- Stands between two battery packs in a drone's bay, helps to hang the floor from the roof, and carries the servo that releases the cargo box.
- Datum: middle of the floor's top. Roof underside at z = 96.8.
- Screws through floor and roof at (±19, -116) and (±19, 84).
- Tray rails on both sides begin at x = ±24.6. The trays, centred at x = ±80, must stop at y = 101; their end walls are 15 mm high and begin at x = ±50.
- Roof beams cross at y = ±53, 22 mm wide and 12 deep.
- Servo: body 40 x 20 mm, holes 48 x 10, lugs on a face at y = 120, shaft at z = 24 with the body above it.
- Its 10 mm wide crank, with round ends about pins 14 mm from the shaft, turns at y = 133.5 to 135.5 and must stop 4° past level, its +x end down. Stall torque 3.4 N m.
- Also on that face: an M6 toggle switch, and an 8 x 18 mm sensor, 10 mm deep, behind the pin at the crank's -x end. That pin's tip is at x = -14, y = 131.45, z = 25.
- Cables come down through the roof at the centre.
- 50 a year.

So many small duties on one upright call for a powder print: PA12 takes bosses, seats and windows in any direction, without a mould.

The body is a hollow box, 48 mm wide and open at top and bottom, so cables drop straight in from the roof. Side walls are 1.6 mm thick and largely windowed. The servo's end wall is 3 mm. Notches at the top let the roof beams through. Bosses of 8.5 mm at both ends take thread-forming screws.

Two blocks behind the end wall give the servo's screws 8 mm of depth. Above them is the switch's hole. The sensor has a 0.6 mm raised seat with a hole for its lead.

The crank's stop is a 10 x 11 mm block standing 15 mm out, tilted 4°. The crank's edge is straight only to 14 mm from the shaft, so it bears on the block at 12 to 14 mm. At stall the block takes 3.4 N m / 13 mm = 262 N. With a 14.25 mm lever and 202 mm³ that is 18.5 MPa, well within PA12.

A 3 mm wall under the block would be too weak for this. Its strip between the servo's opening and the side wall is 12 mm wide, or 18 mm³, and would see 205 MPa alone, against some 48 MPa that PA12 bears; the side wall helps, but can't be trusted with three quarters of it. So this strip is thickened inward to 12 mm, from z = 0 to 30: 290 mm³ and 13 MPa. Joined to the side wall over this whole depth, it passes the load on in that wall's own plane.

A crossbar 120 mm long, at z = 6 to 13, stops both trays. A tray pushed home with 50 N bears on it 31 mm out from the side wall, which makes 1550 N mm. Two separate arms on the 1.6 mm side walls, 3 mm thick and 10 mm high, would see 103 MPa on their 15 mm³, twice what PA12 bears, and snap. So the bar runs on through the hollow, 1 mm under the servo, and is 10 mm thick, from y = 101.2 to 111.2: 117 mm³ and 13 MPa.

The part in build123d (millimetres):

```python
"""Bay divider."""

from build123d import *

PILOT_D = 2.3                               # for 2.9 thread-forming screws
POSTS = (184, 106)
BAY_H = 98
BAY_T = 1.2
BEAM = (310, 22, 12)                                # two channels under the roof
DIVIDER_X, DIVIDER_Y, DIVIDER_SCREWS = 24, (-124, 120), [(x, y) for x in (-19, 19) for y in (-116, 84)]
PACK_TRAY = (96, 202, 3)
SWITCH_Z = 73
LATCH_SENSOR = (-16, 25)
LATCH_SENSOR_SIZE, LATCH_SEAT = (8, 18, 10), 0.6    # its seat brings the sensor's face within 1 mm of the shut crank's rear pin
PIVOT_Z = 6
RAIL_Y = 135
LEVER = 18
CRANK_R = 14
CRANK_PAST = 4
CRANK_W = 10
SERVO = (20, 40, 36)
SERVO_SCREWS = (10, 48)
SERVO_OFFSET = 10
CRANK_STOP = (10, 11)
CRANK_Z = PIVOT_Z + LEVER
X, Y, Z = Vector(1, 0, 0), Vector(0, 1, 0), Vector(0, 0, 1)
CUT = Mode.SUBTRACT
SIDES = (1, -1)


def corners(size, at=(0, 0)):
    return [(at[0] + i * size[0] / 2, at[1] + j * size[1] / 2) for i in SIDES for j in SIDES]


def span(size, middle=0):
    return middle - size / 2, middle + size / 2


def outline(points, plane=Plane.XY, r=0):
    with BuildSketch(plane) as sketch:
        with BuildLine():
            Polyline(*points, close=True)
        make_face()
        if r:
            fillet(sketch.vertices(), r)
    return sketch.sketch


def rectangle(u, v, plane=Plane.XY, r=0):
    return outline([(u[0], v[0]), (u[1], v[0]), (u[1], v[1]), (u[0], v[1])], plane, r)


def disc(d, plane=Plane.XY):
    with BuildSketch(plane) as sketch:
        Circle(d / 2)
    return sketch.sketch


def pad(x, y, z, r=0, along=Z, mode=Mode.ADD):
    """A rectangle extruded between these limits, with its edges along one axis rounded."""
    plane, u, v, w = (Plane.XY, x, y, z) if along is Z else (Plane.YZ, y, z, x) if along is X else (Plane.ZX, z, x, y)
    extrude(rectangle(u, v, plane.offset(min(w)), r), abs(w[1] - w[0]), dir=along, mode=mode)


def pocket(x, y, z, r=0, along=Z):
    pad(x, y, z, r, along, CUT)


def boss(at, way, d, length, mode=Mode.ADD):
    extrude(disc(d, Plane(at, z_dir=way)), length, mode=mode)


def hole(at, way, d, depth):
    boss(at, way, d, depth, CUT)


SERVO_HOLES = corners(SERVO_SCREWS, (0, CRANK_Z + SERVO_OFFSET))

(front, back), top, wall = DIVIDER_Y, BAY_H - BAY_T, 1.6
with BuildPart() as part:
    pad(span(2 * DIVIDER_X), DIVIDER_Y, (0, top), 3)
    pocket(span(2 * (DIVIDER_X - wall)), (front + wall, back - 3), (0, top), 1.5)
    pad(span(120), span(10, PACK_TRAY[1] / 2 + 5.2), (6, 13))                   # the trays' stop runs through the hollow, under the servo
    for y in ((-110, -26), (-14, 74)):
        pocket(span(2 * DIVIDER_X), y, (5, top - BEAM[2] - 6), 8, X)
    for side in SIDES:
        pocket(span(2 * DIVIDER_X), span(BEAM[1] + 2, side * POSTS[1] / 2), (top - BEAM[2] - 1, top))
    for x, y in DIVIDER_SCREWS:
        for z, way in ((0, Z), (top, -Z)):
            boss((x, y, z), way, 8.5, 11)
            hole((x, y, z), way, PILOT_D, 11)
    pad(span(SERVO[0]), (back - 8, back), span(SERVO_SCREWS[1] + 8, CRANK_Z + SERVO_OFFSET))
    pad((SERVO[0] / 2, DIVIDER_X - 1), (back - 12, back - 2), (0, 30))          # thickens the wall behind the crank's stop
    pocket(span(SERVO[0] + 0.6), (back - 12, back), span(SERVO[1] + 0.6, CRANK_Z + SERVO_OFFSET))
    for x, z in SERVO_HOLES:
        hole((x, back, z), -Y, PILOT_D, 8)
    hole((0, back, SWITCH_Z), -Y, 6.3, 3)
    pad(span(LATCH_SENSOR_SIZE[0], LATCH_SENSOR[0]), (back, back + LATCH_SEAT), span(LATCH_SENSOR_SIZE[1], LATCH_SENSOR[1]), 1, Y)
    hole((LATCH_SENSOR[0], back + LATCH_SEAT, LATCH_SENSOR[1]), -Y, 5, 3 + LATCH_SEAT)
    with Locations(Pos(0, back, CRANK_Z) * Rot(0, CRANK_PAST, 0) * Pos(CRANK_R + 3, 0, -CRANK_W / 2)):     # the crank's stop, past centre
        Box(CRANK_STOP[0], RAIL_Y - back, CRANK_STOP[1], align=(Align.CENTER, Align.MIN, Align.MAX))

result = part.part
```
